Hanging from the spider in a vacuum pump's inlet, this piece holds the fixed half of a magnetic bearing and a safety bearing inside the spinning rotor's cup. From the spider's underside as zero, there is a 12 mm hole 4.5 mm deep above, with an M4 screw through it; below come a threaded setting ring, M18 x 1, from -1.7 to -6.7 mm, four magnet rings (27 x 21 x 4 mm) down to -22.7 mm and a wave spring of 21.4 mm bore that presses them up with 130 N at a height of 3.8 mm. An 8 x 16 x 5 mm safety bearing sits from -21.2 to -26.2 mm with a snap ring below it, around a rotor pin that reaches up to -19 mm; the cup is 29 mm wide with its floor at -30 mm. The magnets add about 68 N along the axis.

Magnets, spring and safety bearing must all line up with the spider, so one turned piece carries them. It is 304 stainless steel, which is clean in vacuum and only weakly magnetic.

A 12.02 mm pilot presses into the spider, and the M4 screw pulls it home. The 20.96 mm body guides the magnet rings with 0.02 mm of play on the radius. A 27 mm foot, 2 mm thick, carries the spring and clears the cup by 1 mm all round and 1.5 mm below.

The safety bearing presses into a bore from the lower end, against a shoulder, and a groove below it takes the snap ring. The wall around the bearing is about 2.5 mm. The bore continues at 14 mm to -17.5 mm, which clears the pin's end by 1.5 mm.

A 3.3 mm hole runs on from the M4 thread into this bore, so no gas is trapped behind the screw.

The model, in build123d:

```python
"""Magnet post."""

from build123d import *

PRESS = 0.02
RACE_FIT = 0.003
PILOT_R = 6
PILOT_H = 4.5
POST_R = 10.5
POST_FOOT = -28.5
POST_SEAT = -26.5
SETTING_D = 18
SNAP_GROOVE, SAFETY_Z = (8.3, POST_FOOT + 1, 1.3), POST_FOOT + 2.3
POST = [(13.5, POST_FOOT), (13.5, POST_SEAT), (POST_R - 0.02, POST_SEAT), (POST_R - 0.02, -8), (SETTING_D / 2, -8), (SETTING_D / 2, -0.6), (SETTING_D / 2 - 0.6, 0),
        (PILOT_R + PRESS / 2, 0), (PILOT_R + PRESS / 2, PILOT_H - 1), (PILOT_R - 0.3, PILOT_H - 0.5)]
POST_BORE = [(8 - RACE_FIT, POST_FOOT), (8 - RACE_FIT, SAFETY_Z + 5), (7, SAFETY_Z + 5), (7, POST_FOOT + 11), (0, POST_FOOT + 11)]
POST_RELIEF = (SETTING_D / 2 - 0.7, -8, 2)


def outline(corners):
    """The face inside these corners."""
    with BuildSketch() as sketch:
        with BuildLine():
            Polyline([c[:2] for c in corners], close=True)
        make_face()
        for x, y, radius in (c for c in corners if len(c) == 3):
            fillet(sketch.vertices().sort_by_distance((x, y, 0))[0], radius)
    return sketch.face()


def section(outside, inside=0):
    """Half the section of a turned piece; inside is a profile or the radius of a plain bore."""
    if not isinstance(inside, list):
        inside = [(inside, outside[0][1]), (inside, outside[-1][1])]
    return Plane.XZ * outline([*outside, *inside[::-1]])


def groove(root, low, width, mouth):
    return section([(mouth, low), (mouth, low + width)], root)


# A piece of its own in the struts' hub
with BuildPart() as part:
    revolve(section(POST, [*POST_BORE, (0, POST[-1][1])]))
    revolve([groove(*SNAP_GROOVE, 7), groove(*POST_RELIEF, POST_R)], mode=Mode.SUBTRACT)
    with Locations((0, 0, POST[-1][1])):
        Hole(2, 10)
        Hole(1.65)

result = part.part
```
